A 12 mL syringe's fluoropolymer barrel stands upright in front of a pump and is held between two halves that meet in the plane of its axis; this is the front half, which users see and touch. The barrel is 23.5 mm across where it is held, between two 26 mm collars that stand 42 mm apart, and in use it is pushed up with 208 N. The rear half is 14 mm deep and lies against a 6 mm plate with M3 threads at 16 mm to each side of the axis and 10 above and below mid-height. The next syringe's clamp begins 44 mm from this axis, acid may run down the front, and 40 are needed a year.

Squeezing a fluoropolymer barrel would make it creep and distort its bore, so this half doesn't grip. Its seat is 23.9 mm, 0.4 wider than the barrel, and the collars do the holding. The block is 41.9 mm high and fits between them with 0.1 of play. The upward 208 N then bears on a ring between 23.9 and 26 mm, 82 mm² over both halves. Their rounded corners fall away from it beyond 11 mm to each side of the axis, which leaves 57 mm², at 3.7 MPa.

It is milled from polypropylene, which stands up to the acid. Outline, rim and holes are cut from the front, then the seat with a ball mill. At 42 mm wide, it leaves 2.3 mm between seat and screw holes.

The front is 18 mm deep, with 6 mm of material before the barrel. Its corners are rounded to 10 mm and the front edge to 4, for the hand. Screw heads sink 7.5 mm into 6 mm counterbores, so M3 × 30 screws reach 5.5 mm into the plate.

CAD program (CadQuery, mm):

```python
"""Large clamp, about the barrel's axis at mid-height. The axis lies along y, which points up in use; z points to the front."""

import cadquery as cq

CLEAR = {3: 3.4, 4: 4.5, 5: 5.5, 6: 6.6}  # ISO 273 medium
LARGE = dict(neck=23.5, width=42, screws=[(u, v) for u in (-16, 16) for v in (-10, 10)], nose=18)
CLAMP_H = 42
CLAMP_R = 10
CLAMP_EDGE = 4
CLAMP_SEAT = 10.5
NECK_PLAY, COLLAR_PLAY = 0.4, 0.1

size = LARGE
depth = LARGE["nose"]

neck = cq.Workplane("XZ").circle((size["neck"] + NECK_PLAY) / 2).extrude(CLAMP_H, both=True)

result = (
    cq.Workplane("XY")
    .rect(size["width"], CLAMP_H - COLLAR_PLAY)
    .extrude(depth)
    .edges("|Z")
    .fillet(CLAMP_R)
    .faces(">Z")
    .edges()
    .fillet(CLAMP_EDGE)
    .cut(neck)
    .copyWorkplane(cq.Workplane("XY", origin=(0, 0, depth)))
    .pushPoints(size["screws"])
    .cboreHole(CLEAR[3], 6, depth - CLAMP_SEAT)
)
```
